This part ties together the two uprights of a small linear stage, carries its guide rail and bolts to the customer's machine; 2,000 are needed a year, and fitters can't align each one by hand. Measured from the middle of its motor edge, the 15 mm wide, 165 mm long rail runs along the centreline with its underside 7.5 mm above the machine, takes M3 screws at 22.5, 62.5, 102.5 and 142.5 mm that reach 6.5 mm below it, and has a guide block passing 4 mm above its underside, while the machine's M3 threads lie 13 mm either side at the same stations. The uprights stand 8 mm above the machine, at 0 to 15 and 156 to 165 mm, with M3 threads 11.2 mm either side at 4, 11 and 159 mm and 2.5 mm dowels 14.8 mm either side at 7.5 and 162.3 mm, and a blow can push them apart with 1.2 kN.

The positions matter more than the strength here, so I mill the plate from 6061-T6 flat bar and cut the rail's shoulder and the dowel holes in one set-up. It is then anodised black.

The plate is 35 x 165 x 8 mm. The rail lies in a seat 0.5 mm deep and 15.2 mm wide, and is pushed against one flank. That flank carries on upward as a shoulder 2 mm wide, 2.5 mm above the seat, which leaves 1.5 mm under the guide block. The shoulder stops 0.5 mm short of both uprights so that they seat freely.

The dowel holes are reamed to 2.48 mm for a press fit and are blind, so a dowel can't be driven through. The upright screws come from below in counterbores 3.3 mm deep, which hide their 3 mm heads and leave 4.7 mm of metal under them. The machine's screws have the same counterbores from above.

The model, in FreeCAD:

```python
"""Base."""

import math
import FreeCAD as App
import Part
from FreeCAD import Vector

WIDTH = 35  # base, bracket, end plate and motor
LENGTH = 165  # base and rail
EDGE = 0.3  # chamfer on machined edges
DRILL_POINT = 118
CLEAR_M3, SINK_M3, SINK_DEPTH = 3.4, 6, 3.3  # for ISO 4762 M3
DOWEL_D = 2.5
DOWEL_TIGHT = DOWEL_D - 0.02
DOWEL_DRILL, DOWEL_DEPTH, REAMER_SHORT = 2.3, 3.3, 0.5
RAIL_W = 15
RAIL_PITCH, RAIL_HOLES = 40, 4
BASE_T = 8
SEAT_W, SEAT_DEPTH = RAIL_W + 0.2, 0.5
SEAT_X = (RAIL_W - SEAT_W) / 2  # its +x flank is the datum
DATUM_W, DATUM_H, DATUM_GAP = 2, 2.5, 0.5  # the rail is pushed against this shoulder, which ends short of both uprights
UPRIGHT_X, DOWEL_X = 11.2, 14.8  # screws and dowels under both uprights
FOOT_X = 13  # two rows of M3 counterbores for the user
HOLE_YS = [LENGTH / 2 + RAIL_PITCH * (k - (RAIL_HOLES - 1) / 2) for k in range(RAIL_HOLES)]
RAIL_Z = BASE_T - SEAT_DEPTH
BRACKET_T = 15
BRACKET_SCREWS = [(side * UPRIGHT_X, y) for y in (4, 11) for side in (-1, 1)]  # from below
BRACKET_DOWELS = [(side * DOWEL_X, BRACKET_T / 2) for side in (-1, 1)]  # square the motor to the rail within 0.5 mrad
PLATE_T = 9
PLATE_Y = LENGTH - PLATE_T
PLATE_SCREWS = [(side * UPRIGHT_X, 3) for side in (-1, 1)]  # from below, near the face that the carriage strikes
PLATE_DOWELS = [(side * DOWEL_X, 6.3) for side in (-1, 1)]  # take the shear of that blow
UPRIGHT_SCREWS = BRACKET_SCREWS + [(x, PLATE_Y + y) for x, y in PLATE_SCREWS]
DOWELS = BRACKET_DOWELS + [(x, PLATE_Y + y) for x, y in PLATE_DOWELS]
DATUM_AT = ((RAIL_W + DATUM_W) / 2, (BRACKET_T + PLATE_Y) / 2)
DATUM_L = PLATE_Y - BRACKET_T - 2 * DATUM_GAP

UP = Vector(0, 0, 1)
DOWN = Vector(0, 0, -1)


def turned(*half_section):
    """A solid of revolution about z from (radius, z) corners."""
    points = [Vector(r, 0, z) for r, z in half_section]
    profile = Part.Face(Part.makePolygon(points + points[:1]))
    return profile.revolve(Vector(0, 0, 0), UP, 360)


def drill_point(d):
    return d / 2 / math.tan(math.radians(DRILL_POINT / 2))


def dowel_hole(d):
    """The room of a blind reamed hole, from z = 0 down."""
    core, floor = DOWEL_DRILL / 2, DOWEL_DEPTH + REAMER_SHORT
    return turned((0, 0), (d / 2 + EDGE, 0), (d / 2, -EDGE), (d / 2, -DOWEL_DEPTH), (core, -DOWEL_DEPTH), (core, -floor), (0, -floor - drill_point(DOWEL_DRILL)))


def counterbore(origin, way):
    """The room of an M3 cap screw through the base, sunk from the origin the given way."""
    hole = Part.makeCylinder(CLEAR_M3 / 2, BASE_T + 1, origin, way)
    return hole.fuse(Part.makeCylinder(SINK_M3 / 2, SINK_DEPTH, origin, way))


base = Part.makeBox(WIDTH, LENGTH, BASE_T, Vector(-WIDTH / 2, 0, 0))
base = base.makeChamfer(EDGE, base.Edges)

datum = Part.makeBox(DATUM_W, DATUM_L, DATUM_H, Vector(DATUM_AT[0] - DATUM_W / 2, DATUM_AT[1] - DATUM_L / 2, RAIL_Z))
top_edges = [e for e in datum.Edges if e.CenterOfMass.z > RAIL_Z + DATUM_H - 0.01]
datum = datum.makeChamfer(EDGE, top_edges)
base = base.fuse(datum).removeSplitter()

seat = Part.makeBox(SEAT_W, LENGTH, SEAT_DEPTH, Vector(SEAT_X - SEAT_W / 2, 0, RAIL_Z))
base = base.cut(seat).removeSplitter()

holes = [Part.makeCylinder(3 / 2, BASE_T + 2, Vector(0, y, -1)) for y in HOLE_YS]  # M3 for the rail
holes += [counterbore(Vector(x, y, BASE_T), DOWN) for y in HOLE_YS for x in (-FOOT_X, FOOT_X)]
holes += [counterbore(Vector(x, y, 0), UP) for x, y in UPRIGHT_SCREWS]
holes += [dowel_hole(DOWEL_TIGHT).translated(Vector(x, y, BASE_T)) for x, y in DOWELS]
base = base.cut(holes).removeSplitter()

result = base
Part.show(result)
```
